This is the belly of a sealed tracked vehicle that weighs 412 kg laden and may ground with all of it on one stone. Measured from the hull's centre (x across, y rearward), it lies between side-plate rebates 402 mm apart and under end plates, as far as y ±447 where the hull's underside turns up, with M5 threads waiting above it along x ±191, every 84 mm from y -420 to 420, and along y ±439, at x ±45 and ±135. On top it carries battery rails fixed at x ±12.5 and ±144.5, y 184 and 384; a socket wall at x 0 and ±140, y 114; a motor controller at x ±78, y -30 and 70; and a chopper and a resistor at x 104 and 166, y 52 and -35, all three shedding heat into it; 40 are needed a year, for wading and hose water.

Grounding sets the thickness. Take 4042 N in the middle of a strip 200 mm wide, resting on screw lines 382 apart: 4042 × 382/4 over 200 × 12.7²/6 gives 72 MPa. Plate of 12.7 mm in 6061-T6 carries that and spreads the electronics' heat.

The outline is a plain rectangle, 401 x 894, lasered from plate; the 0.5 mm left on each side takes sealant. Thirty M5 screws enter from below in countersinks, so no head catches on rubble.

The 19 equipment threads are blind, 8.5 mm deep. The tap drill goes to 10.1 at full width, and its point, which is not drawn, 1.3 deeper. That leaves 1.3 mm of metal, so no screw opens a path for water. The lower edge is broken by 0.5 mm for the hands that lift the plate.

CAD program (CadQuery, mm):

```python
"""Floor."""

import cadquery as cq

SIDES = (-1, 1)
PITCH = {3: 0.5, 4: 0.7, 5: 0.8, 6: 1, 8: 1.25, 10: 1.5, 12: 1.75, 16: 1.5}
CLEAR = {3: 3.4, 4: 4.5, 5: 5.5, 6: 6.6, 8: 9, 10: 11, 12: 13}
SUNK_HEAD = 2.24  # ISO 10642 head over thread
FLOOR_T = 12.7
DEBURR = 0.5  # chamfer on the cut edges of large pieces, where a hand meets them
HULL_Y = 465
BELLY_Z = 89
CHIN_Z = 107
CHIN_RUN = CHIN_Z - BELLY_Z
FLOOR_Y = HULL_Y - CHIN_RUN
REBATE_X = 201
DECK_SCREW_PITCH = 84
FLOOR_SCREW_X, FLOOR_SCREW_Y = 191, 439
FLOOR_SCREWS = [(s * FLOOR_SCREW_X, k * DECK_SCREW_PITCH) for s in SIDES for k in range(-5, 6)] + [(x, s * FLOOR_SCREW_Y) for s in SIDES for x in (-135, -45, 45, 135)]
BATTERY_X = 78.5
BATTERY_Y = 140
BATTERY_W = 145
GUIDE_W = 24
GUIDE_LIP = 5
GUIDE_L = 280
GUIDE_SCREWS = (-100, 100)
GUIDES = [(s * BATTERY_X + t * (BATTERY_W / 2 + 0.5 + GUIDE_LIP - GUIDE_W / 2), t) for s in SIDES for t in SIDES]
GUIDE_Y = BATTERY_Y + GUIDE_L / 2 + 4
SOCKET_WALL_SCREWS = [(x, -26) for x in (-140, 0, 140)]
UNITS = {  # place, body, and the screws' gap through its base
    "Computer": ((-75, -112), (120, 96, 52), 134), "Ethernet switch": ((88, -135), (84, 50, 28), 98), "Converter": ((88, -70), (84, 54, 30), 98),
    "Contactor": ((0, 150), (54, 54, 60), 68), "Ideal diode": ((0, 240), (104, 56, 54), 118), "Fuse": ((125, 158), (30, 80, 30), 44),
    "Control fuse": ((-68, 170), (20, 36, 22), 34), "Link fuse": ((68, 170), (20, 36, 22), 34), "Motor controller": ((0, 20), (140, 120, 44), 156),
    "Brake chopper": ((135, 52), (50, 80, 44), 62), "Braking resistor": ((135, -35), (50, 70, 26), 62)}
FLOOR_UNITS = ("Motor controller", "Brake chopper", "Braking resistor")  # they lie on heat paste, and give their heat to the floor


def tapped(work, d, depth):
    """A blind thread, with the tap drill's run-out under it."""
    return work.cboreHole(d - PITCH[d], d, depth, depth + 2 * PITCH[d])


def countersunk(work, d):
    return work.cskHole(CLEAR[d], SUNK_HEAD * d, 90)


def unit_screws(name):
    (x, y), (_, length, _), gap = UNITS[name]
    return [(x + s * gap / 2, y + t) for s in SIDES for t in ((-length / 2 + 10, length / 2 - 10) if length > 90 else (0,))]


GUIDE_HOLES = [(x, GUIDE_Y + y) for x, _ in GUIDES for y in GUIDE_SCREWS]
SOCKET_WALL_HOLES = [(x, BATTERY_Y + y) for x, y in SOCKET_WALL_SCREWS]
FLOOR_UNIT_HOLES = [p for name in FLOOR_UNITS for p in unit_screws(name)]

floor = (
    cq.Workplane("XY")
    .box(2 * REBATE_X - 1, 2 * FLOOR_Y, FLOOR_T, centered=(True, True, False))
    .edges("|Z").fillet(3)
    .faces("<Z").edges().chamfer(DEBURR)
)
floor = countersunk(floor.faces("<Z").workplane(origin=(0, 0, 0)).pushPoints(FLOOR_SCREWS), 5)
floor = tapped(
    floor.faces(">Z").workplane(origin=(0, 0, FLOOR_T)).pushPoints(GUIDE_HOLES + SOCKET_WALL_HOLES + FLOOR_UNIT_HOLES),
    5, 8.5)  # blind, so that the belly stays tight

result = floor
```
